The drive arm of a bench gauge is carried by a head that slides up and down this post and is clamped where needed. Datum: the post's lower end, z 0, on its axis.

- Foot: a slit clamp with a 40 H7 bore grips it up to z 76. A 5 mm pin in the floor, 16.5 from the axis toward -x, stands 5 high and sets the angle.
- Head: 40 H7 bore, 62 long. Its key, 5.94 wide, reaches to 16.5 from the axis on the -x side and must stop at z 169 and z 229.
- Height screw: collar 20 in diameter and 5.7 high on a 2 mm washer of the same diameter with a 1 mm chamfer below, held down by a keeper whose underside is at z 238. The keeper's M4 screws are at y ±14 and reach 8 mm in.
- A hand may press 150 N on the arm, 280 mm in front.
- Wiped and lightly oiled daily. 60 a year.

150 N at 280 mm bends the post with 42 N m. A solid 40 mm bar sees less than 10 MPa. With the head at its highest, 104 mm stands free and tilts by about 0.17 mrad, or 0.05 mm at the hand. So the diameter that the bores ask for is stiff enough.

The material is C45, turned, ground and chromed, 39.96 over the chrome, because the head slides on it and only an oil film protects it.

One keyway, 6 wide and 4 deep, guides the head, and its ends stop the key 60 mm apart. In line with it the lower end has a notch for the foot's pin, so the pin sets the angle of everything above.

The top has a recess 20.2 wide and 8 deep for washer and collar, with a 1 mm radius in its corner. Two M4 threads, 10 deep, hold the keeper.

CAD program (build123d, mm):

```python
"""Column."""

import math
from build123d import *

X = Vector(1, 0, 0)
Z = Vector(0, 0, 1)
EDGE = 1
DRILL_POINT = 140
ROOT_R = 0.5  # inside corner round the keyway's floor
SLIDE_PLAY = 0.04
COLUMN_D = 40
COLUMN_Z = (5, 243)
SKEW_PIN_D = 5
SKEW_PIN_L = 10
SKEW_NOTCH_DEPTH = 6.5
HEAD_RANGE = (-32, 28)
KEY_Z = 206
KEY_W = 6
KEY_DEPTH = 4
HEAD_TRAVEL = HEAD_RANGE[1] - HEAD_RANGE[0]
SCREW_D = 20
SCREW_COLLAR = 6
THRUST_T = 2
SEAT_CORNER = 1
KEEPER_SCREW_R = 14
KEEPER_THREAD_L = 10
PITCH = {3: 0.5, 4: 0.7, 5: 0.8, 6: 1, 8: 1.25, 16: 2}
ON_BASE = (Align.CENTER, Align.CENTER, Align.MIN)


def facing(point, way, across=None):
    """The place at point whose z is way and whose x is across."""
    return Plane(origin=point, x_dir=across, z_dir=way).location


def both_ways(size):
    return (-size / 2, size / 2)


def boss(point, way, diameter, length, mode=Mode.ADD):
    with Locations(facing(point, way)):
        Cylinder(diameter / 2, length, align=ON_BASE, mode=mode)


def bore(point, way, diameter, depth):
    boss(point, way, diameter, depth, Mode.SUBTRACT)


def drilled(point, way, diameter, depth):
    """A blind hole that ends in the drill's point."""
    bore(point, way, diameter, depth)
    with Locations(facing(Vector(point) + way * depth, way)):
        Cone(diameter / 2, 0, diameter / 2 / math.tan(math.radians(DRILL_POINT / 2)), align=ON_BASE, mode=Mode.SUBTRACT)


def core_hole(thread):
    return round(thread - PITCH[thread] + 0.01, 1)


def tapped(point, way, thread, depth):
    """A blind thread, with its core hole three pitches deeper."""
    drilled(point, way, core_hole(thread), depth + 3 * PITCH[thread])
    bore(point, way, thread, depth)


def slot(point, way, along, travel, width, depth, mode=Mode.SUBTRACT):
    with BuildSketch(Plane(origin=point, x_dir=along, z_dir=way), mode=Mode.PRIVATE) as sketch:
        SlotCenterToCenter(travel, width)
    extrude(sketch.sketch, depth, dir=way, mode=mode)


length = COLUMN_Z[1] - COLUMN_Z[0]
with BuildPart() as column:
    boss((0, 0, 0), Z, COLUMN_D - SLIDE_PLAY, length)
    chamfer(column.edges().filter_by(GeomType.CIRCLE), EDGE)
    bore((0, 0, length), -Z, SCREW_D + 0.2, SCREW_COLLAR + THRUST_T)
    fillet(column.edges(Select.LAST).sort_by(Axis.Z)[0], SEAT_CORNER)
    slot((-COLUMN_D / 2, 0, KEY_Z + sum(HEAD_RANGE) / 2 - COLUMN_Z[0]), X, Z, HEAD_TRAVEL, KEY_W, KEY_DEPTH)
    fillet(column.faces().filter_by(Axis.X)[0].edges(), ROOT_R)
    slot((-COLUMN_D / 2, 0, 0), X, Z, 2 * (SKEW_PIN_L - COLUMN_Z[0]), SKEW_PIN_D + SLIDE_PLAY, SKEW_NOTCH_DEPTH)  # for the dowel, in line with the keyway
    for y in both_ways(2 * KEEPER_SCREW_R):
        tapped((0, y, length), -Z, 4, KEEPER_THREAD_L)

result = column.part
```
